The right housing of a hand-worked sheet shear needs a part to join its upright to its base, carrying about 1,300 N of weight plus a 400 N hand pull 580 mm in front of the main shaft; we build 300 a year. From the shaft's axis, with y to the rear and z up, the base's top lies at z -134; the upright is 20 mm thick, with sides at y ±80, its lower edge at z 0 and a round tongue of radius 52 about the shaft; and two flat flanges run from y ±180 at the base to y ±80 at z 90.6. A crank turns 2.5 mm outside the upright's outer face, and a stop block that takes 2,450 N is welded to the new part's outside, around y 0, z -107.

The plate has to fill the space between base, upright and flanges, and leave the crank its 2.5 mm. I cut it by laser from 8 mm S235 and set it flush with the upright's outer face.

Strength is no issue: just under the tongue the plate is 287 mm wide, and the hand pull gives 400 x 580 / (8 x 287² / 6) = 2 N/mm2.

The top edge has a half-round notch of radius 52.3 for the tongue, which is welded all round its lower half. On each side a horn runs up beside the upright to z 83, which gives a long vertical weld. The notch and the horns' inner sides, at y ±80.3, stand 0.3 mm clear of the upright: laser-cut edges stray by a few tenths, so at the upright's own sizes, 52 and ±80, some pairs would jam. The horns end in blunt 3 mm tips, because a feather edge would burn away in cutting and welding. The sloping sides are straight, so plain flat flanges lie on them. Below the notch the plate is left whole, to back the stop block.

The part in build123d (millimetres):

```python
"""Right web."""

from math import radians, tan
from build123d import *

SHAFT_Z = 690
SOLE_Z = 550
SOLE_T = 6
POST_Y = 80
TONGUE_R = 52
PLAY = 0.3  # beside the upright and round its tongue, for laser-cut edges
WEB_T, WEB_Y, WEB_Z = 8, 180, SOLE_Z + SOLE_T
NOSE = 3  # width of the horns' blunt tips
RIM_LEAN = 24
KNEE_Z = 725
KNEE_LEAN = 45
KNEE_Y = WEB_Y - (KNEE_Z - WEB_Z) * tan(radians(RIM_LEAN))


def both_halves(half):
    """A symmetric outline from its right half, given from the bottom up."""
    return [*half, *[(-u, v) for u, v in reversed(half)]]


def rim_line(side, to_y=POST_Y):
    """The inner face of a rear rim, from the sole up to the post; heights from the shaft."""
    lean = KNEE_LEAN if side < 0 else RIM_LEAN
    knee = [(KNEE_Y, KNEE_Z - SHAFT_Z)] if side < 0 else []
    return [(WEB_Y, WEB_Z - SHAFT_Z), *knee, (to_y, KNEE_Z - SHAFT_Z + (KNEE_Y - to_y) / tan(radians(lean)))]


side = 1

horn_y = POST_Y + PLAY  # the horns' inner sides
edge = rim_line(side, horn_y + NOSE)
with BuildPart() as plate:
    with BuildSketch(Plane.YZ):
        Polygon(*both_halves([*edge, (horn_y, edge[-1][1]), (horn_y, 0)]), align=None)
        Circle(TONGUE_R + PLAY, mode=Mode.SUBTRACT)
    extrude(amount=WEB_T / 2, both=True)

result = plate.part
```
